- One layer of a servo motor's rotor core, which carries the magnets and their flux.
- The core is 90 long, in three equal packs pressed on a knurled shaft seat 32.04 across.
- Each pack carries a ring of six arc magnets: inner radius 27, 4 thick, 52° wide, on 60° pitch, glued on.
- The rings are turned 6.67° from one another, to cut cogging. The same sheet serves all three.
- Magnets must find their angle without a gauge.
- 30 N m peak over the whole core, 3,000 rpm.
- 180 per motor: 540,000 a year.

At 540,000 a year the sheet is stamped in a progressive die, from 0.5 mm M400-50A coated with bonding varnish. Sixty sheets bake into a pack 30 long.

The outside is 53.9, which leaves 0.05 for glue under the magnets. Six ribs stand 1 mm up between them. The gap between neighbouring magnets is 8°, or 3.8 mm at radius 27; ribs 3.5 wide fill it with about 0.3 to spare and set the angle.

The stagger costs no second sheet. Three pairs of 5 mm holes lie on a 42 circle, at 6.67°, 60° and 113.33°. Every pack is stacked on the same two pins, each through a different pair, and its ribs come out 6.67° from the next pack's. The holes leave 2.5 mm of steel to the 32 mm bore and about 3.4 to the outside.

The model, in OpenSCAD:

```openscad
// Rotor sheet.

$fn = 192;

SHEET_T = 0.5;
SLOTS = 18;
MAGNET_BORE = 54;
GLUE_GAP = 0.05;
CORE_BORE = 32;
CORE_HOLE_D = 5;
CORE_HOLE_CIRCLE = 42;
POLES = 6;
MAGNET_RINGS = 3;
// ribs on the sheets locate the magnets
CORE_RIB_W = 3.5;
CORE_RIB_H = 1;
CORE_RIB_R = 0.3;
CORE_D = MAGNET_BORE - 2 * GLUE_GAP;
STAGGER = 360 / SLOTS / MAGNET_RINGS;
PACK_TURNS = [for (k = [0 : MAGNET_RINGS - 1]) (k - 1) * STAGGER - k * 360 / POLES];

module on_circle(diameter, count, start = 0) {
    for (k = [0 : count - 1])
        rotate(start + 360 * k / count)
            translate([diameter / 2, 0])
                children();
}

module rib() {
    offset(r = CORE_RIB_R)
        square([2 * (CORE_RIB_H - CORE_RIB_R), CORE_RIB_W - 2 * CORE_RIB_R], center = true);
}

linear_extrude(height = SHEET_T)
    difference() {
        union() {
            circle(d = CORE_D);
            on_circle(CORE_D, POLES, 180 / POLES)
                rib();
        }
        circle(d = CORE_BORE);
        for (turn = PACK_TURNS)
            on_circle(CORE_HOLE_CIRCLE, 2, -turn)
                circle(d = CORE_HOLE_D);
    }
```
